- Carries a 420 kg film reel, 900 mm wide, and turns with it. A crane lowers both into a stand.
- Datum: the reel's middle; positions are along the axis.
- Supports: at ±813 mm the shaft lies on two rollers, 47 mm across and 24 mm wide, 45 degrees to each side below it.
- Clamped cones grip the reel's core at ±450 mm. Their place varies a little from reel to reel.
- Clamped collars run from 737 to 779 mm on both sides.
- A gear sits from 856 to 916 mm at one end, held by a 12 mm parallel pin that is pressed across both at 901 mm. Peak torque 140 Nm.
- Cones, collars and gear are bored to suit the shaft.
- Room: a fixed guard at 934 mm beyond the gear.
- 20 a year.

Half the reel, 2.06 kN, acts 363 mm inside each support, which bends the shaft with 748 Nm. A 50 mm bar takes that at 61 MPa, a low figure for a shaft that turns under load, and sags about 4 mm. A 40 mm bar would see 119 MPa and sag more than twice as much.

The support rollers run directly on the surface, so it is C45 and not mild steel. The bar stays plain from end to end. Cones and collars can then be clamped wherever the reel needs them, and there is no shoulder to start a crack.

It reaches from -850 to 930 mm: 25 mm past the rollers at the free end, and 4 mm short of the guard at the gear. Drawn bar is sawn to 1,780 mm. The hole for the gear's pin is drilled undersize and reamed to 12 H7 with the gear in place, as a hole that is only drilled would not hold a pressed pin.

The part in OpenSCAD (millimetres):

```openscad
// Reel shaft, along Z from its free end; the reel's middle is at z = 850.

$fn = 96;

REEL_SHAFT = [50, 1780];  // diameter, length
REEL_SHAFT_Y = -850;
GEAR_Y = 856;
GEAR_PIN = 45;
PIN_BORE = 12;
eps = 0.1;

difference() {
    cylinder(d = REEL_SHAFT[0], h = REEL_SHAFT[1]);

    translate([-REEL_SHAFT[0] / 2 - eps, 0, GEAR_Y + GEAR_PIN - REEL_SHAFT_Y])
        rotate([0, 90, 0])
            cylinder(d = PIN_BORE, h = REEL_SHAFT[0] + 2 * eps);
}
```
